- Carries a servo motor's encoder and closes its rear bearing bore. 20,000 a year.
- Datum: axis and the motor's rear face; angles from +X, anticlockwise as seen from the motor.
- Motor side: 32 mm bore, to be sealed; a spring washer on the bearing needs a seat 12.4 in. M4 holes at radius 41.5, 0 degrees + 90s. A coupling, 16.2 across, turns in the bore.
- Encoder shaft: two bearings, 19 across, 13 long with their spacer, ending 12.5 behind the face; a 1 mm spring washer loads them. The shaft goes in with them, and its 15 mm flange must pass through to the rear.
- Boards and LED holder: M2.5 screws at radius 23.3, at 0, 112, 148, 212 and 256 degrees, on seats 11.5 behind.
- Cap: inside 61.1, O-ring 61 x 1.5, M3 inserts at radius 39.7, 129 degrees + 90s.
- Two probes' plungers, 1 across, pass: one at 25/315 degrees, the other 2.54 from it, square to that radius, on the side of the larger angle. An O-ring 9 x 1.5 in the motor's face, centred on the first, seals on this part.
- Coolant splash outside.

Spigot, bearing hub and five posts on one plate suit a die casting in A380, with the fits turned afterwards. Face, spigot and bearing seat are cut in one chucking, which keeps the encoder's axis true to the motor's.

The spigot is 31.97 across and 12.4 long, so its end seats the spring washer. A groove 2.15 wide holds its O-ring. The bearings go in from the motor's side against a lip with a 16 mm hole, and a circlip and the wave washer press them there without play.

The plate is 3 thick and 88 across, with four ears for the M4 screws. These stay outside the cap, so the whole encoder comes off closed. The cap's own screws are countersunk from the motor's side, which leaves the face flat but hides them once the encoder is fitted. A 60.8 ring centres the cap, and a 5.5 hole lets both probes through. The hole lies outside the spigot's O-ring, so the probes' own O-ring keeps coolant out of it: the hole reaches 4.0 from that ring's centre, and the ring begins at 4.5.

The model, in build123d:

```python
"""Encoder base. Z = 0 on the motor's rear face, and +Z points into the motor.

Names that end in _Z are stations along the motor, counted from its front flange face, 107 ahead of that.
"""

import functools
import math
from build123d import *

STOCK = 0.5  # on the machined faces of die castings
DRAFT_IN = 2
DRAFT_SHORT = 3
LEAD_IN, ROOT = 0.5, 0.8  # chamfer at fits, radius in cast corners
CLEAR = {2.5: 2.9, 3: 3.4, 4: 4.5, 5: 5.5}  # clearance holes
TAP_DRILL = {2.5: 2.05, 3: 2.5, 4: 3.3, 5: 4.2}
DRILL_POINT = 118
SUNK_SCREW = 3
COUNTERSINK_D = 2.24 * SUNK_SCREW
FRONT_LEN = 15.5
SHEET, STATOR_SHEETS = 0.5, 120  # the motor's stator stack, 60 long
REAR_LEN = 31.5
TERMINAL_AT = (25, 315)
REAR_BEARING, REAR_BEARING_Z = (12, 32, 10, 18.4), -83  # 6201
REAR_WAVE = (31.6, 26.4, 0.4, 1.6)  # outside, inside, sheet, working height; 3.0 when free
BASE_D, BASE_T, BASE_EDGE, EAR_D, EAR_BLEND, EAR_RADIUS, BASE_SCREW = 88, 3, 1.2, 13, 8, 41.5, 4
SPIGOT_PLAY = 0.03
SPIGOT_ID = 26
SPIGOT_FLOOR = 4
SPIGOT_RING_AT = 4
RING_GROOVE_W = 2.15
RING_SQUEEZED = 1.15
BASE_PILOT_D, BASE_PILOT_ID, BASE_PILOT_H, BASE_HUB_D, BASE_LIP_D, BASE_LIP_T = 60.8, 57.2, 2.5, 24, 16, 1.5
ENCODER_BEARING, ENCODER_WAVE = (8, 19, 6, 11.5), (18.6, 15.3, 0.25, 1)  # 698; the washer is 1.9 high when free
BEARING_SPACER, BORE_CLIP, BORE_CLIP_EDGE = (8, 14, 1), (20, 1.1, 1, 4.1, 2.2, 2, 5), 1.5  # DIN 988; DIN 472: groove, its width, thickness, lug, back, hole, gap
POST_H = 11.5
POST_D, POST_RADIUS, POST_TAPPED, POST_DRILLED, SMALL_SCREW = 5.2, 23.3, 6, 7.2, 2.5
TRACK_ANGLE, DETECTOR_SPREAD, HOLDER_POSTS = 180, 32, (0, 112, 256)  # uneven, so that holder and board fit one way
PROBE_PITCH = 2.54
PROBE_WAY = 5.5
CAP_BOSS_AT = (39.7, 129)
STACK_LEN = STATOR_SHEETS * SHEET
STACK_Z = -FRONT_LEN
REAR_Z = STACK_Z - STACK_LEN
BASE_Z = REAR_Z - REAR_LEN
SPIGOT_LEN = REAR_BEARING_Z - REAR_BEARING[2] - REAR_WAVE[3] - BASE_Z
BORE_CLIP_Z = BASE_Z + SPIGOT_FLOOR - BORE_CLIP_EDGE
ENCODER_BEARING_Z = BORE_CLIP_Z - BORE_CLIP[2] - ENCODER_WAVE[3]
LIP_Z = ENCODER_BEARING_Z - 2 * ENCODER_BEARING[2] - BEARING_SPACER[2]
DETECTOR_POSTS = (TRACK_ANGLE - DETECTOR_SPREAD, TRACK_ANGLE + DETECTOR_SPREAD)
DOWN = (Align.CENTER, Align.CENTER, Align.MAX)


def tan(degrees):
    return math.tan(math.radians(degrees))


def polar(radius, degrees):
    return radius * math.cos(math.radians(degrees)), radius * math.sin(math.radians(degrees))


def turned(point, degrees):
    c, s = polar(1, degrees)
    return point[0] * c - point[1] * s, point[0] * s + point[1] * c


def ring_of(radius, count, start=0):
    return [polar(radius, start + 360 * k / count) for k in range(count)]


def level(z):
    return Plane.XY.offset(z)


EARS = ring_of(EAR_RADIUS, 4)
CAP_BOSSES = ring_of(CAP_BOSS_AT[0], 4, CAP_BOSS_AT[1])
PROBE_MIDDLE, *PROBE_SPOTS = [turned((TERMINAL_AT[0], k * PROBE_PITCH), TERMINAL_AT[1]) for k in (0.5, 0, 1)]
POSTS = [polar(POST_RADIUS, a) for a in (*DETECTOR_POSTS, *HOLDER_POSTS)]


def half_section(points):
    """A section through the axis, from (radius, z) corners."""
    with BuildSketch(Plane.XZ) as section:
        with BuildLine():
            Polyline(*points, close=True)
        make_face()
    return section.sketch


def hole_section(d, depth, chamfer=0.0, point=True):
    """A drilled hole from z = 0 down, with its lead-in and the drill's point."""
    tip = d / 2 / tan(DRILL_POINT / 2) if point else 0
    mouth = [(d / 2 + chamfer, 0), (d / 2, -chamfer)] if chamfer else [(d / 2, 0)]
    return [(0, 0), *mouth, (d / 2, -depth), (0, -depth - tip)]


@functools.cache
def drilled(d, depth, chamfer=0.0, point=True):
    with BuildPart() as hole:
        revolve(half_section(hole_section(d, depth, chamfer, point)), Axis.Z)
    return hole.part


@functools.cache
def tapped(d, thread_depth, drill_depth):
    with BuildPart() as hole:
        add(drilled(TAP_DRILL[d], drill_depth))
        Cylinder(d / 2, thread_depth, align=DOWN)
    return hole.part


@functools.cache
def pin(d, length, draft):
    """A drafted boss or core pin: d across at z = 0, widening over length (up if positive)."""
    wide = d / 2 + abs(length) * tan(draft)
    with BuildPart() as cone:
        revolve(half_section([(0, 0), (d / 2, 0), (wide, length), (0, length)]), Axis.Z)
    return cone.part


@functools.cache
def boss(d, length, draft=DRAFT_SHORT + 1):
    """A pin whose foot runs out into the floor with a radius."""
    wide, way = d / 2 + abs(length) * tan(draft), math.copysign(1, length)
    with BuildPart() as post:
        with BuildSketch(Plane.XZ) as section:
            with BuildLine():
                Polyline((0, 0), (d / 2, 0), (wide, length), (wide + 2 * ROOT, length), (wide + 2 * ROOT, length + way * ROOT), (0, length + way * ROOT), close=True)
            make_face()
            fillet(section.vertices().sort_by_distance((wide, length, 0))[0], ROOT)
        revolve(axis=Axis.Z)
    return post.part


def edges_at(part, z):
    return part.edges().filter_by(lambda edge: all(abs((edge @ t).Z - z) < 0.001 for t in (0, 0.5, 1)))


@functools.cache
def base_casting():
    """The casting before it is machined; z = 0 on the motor's rear face."""
    top, lip = -POST_H - STOCK, LIP_Z - BASE_Z
    with BuildPart() as body:
        with BuildSketch(level(STOCK)) as outline:
            Circle(BASE_D / 2)
            with Locations(EARS):
                Circle(EAR_D / 2)
            fillet(outline.vertices().filter_by(lambda v: abs(v.X * v.Y) > 1), EAR_BLEND)
        extrude(amount=-BASE_T - STOCK, taper=DRAFT_SHORT)
        fillet(body.edges().group_by(Axis.Z)[0], BASE_EDGE)
        # spigot toward the motor; pilot ring, bearing hub and posts toward the cap
        with Locations((0, 0, SPIGOT_LEN + STOCK)):
            add(boss(REAR_BEARING[1] + 2 * STOCK, -SPIGOT_LEN, DRAFT_IN))
        lean = BASE_PILOT_H * tan(2 * DRAFT_SHORT)
        revolve(half_section([(BASE_PILOT_D / 2, -BASE_T), (BASE_PILOT_D / 2 - lean, -BASE_T - BASE_PILOT_H), (BASE_PILOT_ID / 2 + lean, -BASE_T - BASE_PILOT_H), (BASE_PILOT_ID / 2, -BASE_T)]), Axis.Z)
        with Locations((0, 0, lip - BASE_LIP_T)):
            add(pin(BASE_HUB_D, BASE_LIP_T - BASE_T - lip, DRAFT_SHORT))
        with Locations([(*p, top) for p in POSTS]):
            add(pin(POST_D, -BASE_T - top, DRAFT_SHORT))
        fillet(edges_at(body, -BASE_T).filter_by(lambda edge: math.hypot((edge @ 0).X, (edge @ 0).Y) < BASE_PILOT_D / 2 - 1), ROOT)
        # cored holes
        with Locations((0, 0, SPIGOT_FLOOR)):
            add(pin(SPIGOT_ID - 1, SPIGOT_LEN + STOCK - SPIGOT_FLOOR, DRAFT_SHORT), mode=Mode.SUBTRACT)
        fillet(edges_at(body, SPIGOT_FLOOR), ROOT)
        with Locations((0, 0, lip + STOCK)):
            add(pin(BASE_LIP_D - 3 * STOCK, -BASE_LIP_T - STOCK, 2 * DRAFT_SHORT), mode=Mode.SUBTRACT)
            add(pin(ENCODER_BEARING[1] - 4 * STOCK, SPIGOT_FLOOR - lip - STOCK, DRAFT_IN + 0.2), mode=Mode.SUBTRACT)
    return body.part


SPIGOT_D = REAR_BEARING[1] - SPIGOT_PLAY
SPIGOT_GROOVE_D = REAR_BEARING[1] - 2 * RING_SQUEEZED

spigot, groove, seat, lip, clip = SPIGOT_D / 2, SPIGOT_GROOVE_D / 2, ENCODER_BEARING[1] / 2, LIP_Z - BASE_Z, BORE_CLIP_Z - BASE_Z
low, high = SPIGOT_RING_AT - RING_GROOVE_W / 2, SPIGOT_RING_AT + RING_GROOVE_W / 2
with BuildPart() as base:
    add(base_casting())
    # face, spigot and the bearings' seat with its lip, in one chucking; then the posts' tops
    revolve(half_section([(BASE_D, 0), (spigot, 0), (spigot, low), (groove, low), (groove, high), (spigot, high), (spigot, SPIGOT_LEN - LEAD_IN), (spigot - LEAD_IN, SPIGOT_LEN),
                          (seat + LEAD_IN, SPIGOT_LEN), (seat + LEAD_IN, SPIGOT_FLOOR), (seat, SPIGOT_FLOOR - LEAD_IN), (seat, lip), (BASE_LIP_D / 2, lip), (BASE_LIP_D / 2, -BASE_D), (0, -BASE_D), (0, BASE_D), (BASE_D, BASE_D)]),
            Axis.Z, mode=Mode.SUBTRACT)
    with Locations((0, 0, clip)):
        Cylinder(BORE_CLIP[0] / 2, BORE_CLIP[1], align=DOWN, mode=Mode.SUBTRACT)
    with Locations([(*p, -POST_H) for p in POSTS]):
        Cylinder(POST_D, 2 * STOCK, align=DOWN, mode=Mode.SUBTRACT)
    with Locations(EARS):
        Hole(CLEAR[BASE_SCREW] / 2)
    with Locations(PROBE_MIDDLE):
        Hole(PROBE_WAY / 2)
    with Locations(CAP_BOSSES):
        CounterSinkHole(CLEAR[SUNK_SCREW] / 2, COUNTERSINK_D / 2, counter_sink_angle=90)
    with Locations([Location((*p, -POST_H), (180, 0, 0)) for p in POSTS]):
        add(tapped(SMALL_SCREW, POST_TAPPED, POST_DRILLED), mode=Mode.SUBTRACT)

result = base.part
```
